- Joins a small DC motor to three rubber isolators, so that it hangs free of the case.
- Motor, on the axis: Ø10 boss, 2.5 mm high, and two M2.5 threads 16 mm apart, at 0 and 180 degrees. Can Ø27.7.
- Isolators: axes at radius 20 mm, at 30, 150 and 270 degrees. Each has a groove 1.2 mm wide and 7.8 mm in diameter between Ø10 rims.
- The cover round it leaves a radius of 28 mm, but three Ø6.2 bosses stand at radius 24, at 90, 210 and 330 degrees.
- Loads: 1.7 N of unbalance turning at 100 Hz, and 30 N along the axis when the rotor is pulled off.
- Dry, 5 to 40 °C. 20,000 a year.

The isolators' grooves call for a flat plate 1.2 mm thick. Galvanised steel strip gives that, and a progressive die pierces and blanks it with no bends.

A round plate large enough for the isolators would run into the cover's three bosses. A triangle with its corners at the isolators passes them by nearly 5 mm. The corners are rounded to 6 mm about each isolator's axis, so they back the whole 10 mm rim and leave 2.1 mm of steel round the 7.8 mm hole.

The centre hole is 10.2 mm, so the motor's boss locates it. The screw holes are 2.7 mm, which leaves webs of 1.5 mm beside the centre hole. That is more than one thickness, so they pierce cleanly.

The part in FreeCAD (millimetres):

```python
"""Motor plate."""

import math

import FreeCAD as App
import Part
from FreeCAD import Vector

MOUNT_R = 20
PLATE_T = 1.2
EAR_R = 6
GROOVE_D = 7.8
MOTOR_BOSS = 10
MOTOR_PITCH = 16


def polar_points(radius):
    angles = [math.radians(a) for a in (30, 150, 270)]
    return [Vector(radius * math.cos(a), radius * math.sin(a), 0) for a in angles]


MOUNTS = polar_points(MOUNT_R)
PLATE_HOLES = [(0, 0, MOTOR_BOSS + 0.2), *[(s * MOTOR_PITCH / 2, 0, 2.7) for s in (-1, 1)], *[(p.x, p.y, GROOVE_D) for p in MOUNTS]]


def make_motor_plate():
    corners = polar_points(MOUNT_R + 2 * EAR_R)
    blank = Part.Face(Part.makePolygon(corners + corners[:1]))
    plate = blank.extrude(Vector(0, 0, PLATE_T))
    upright = [e for e in plate.Edges if e.BoundBox.ZLength > PLATE_T / 2]
    plate = plate.makeFillet(EAR_R, upright)
    for x, y, d in PLATE_HOLES:
        plate = plate.cut(Part.makeCylinder(d / 2, PLATE_T + 2, Vector(x, y, -1)))
    return plate


result = make_motor_plate()
Part.show(result)
```
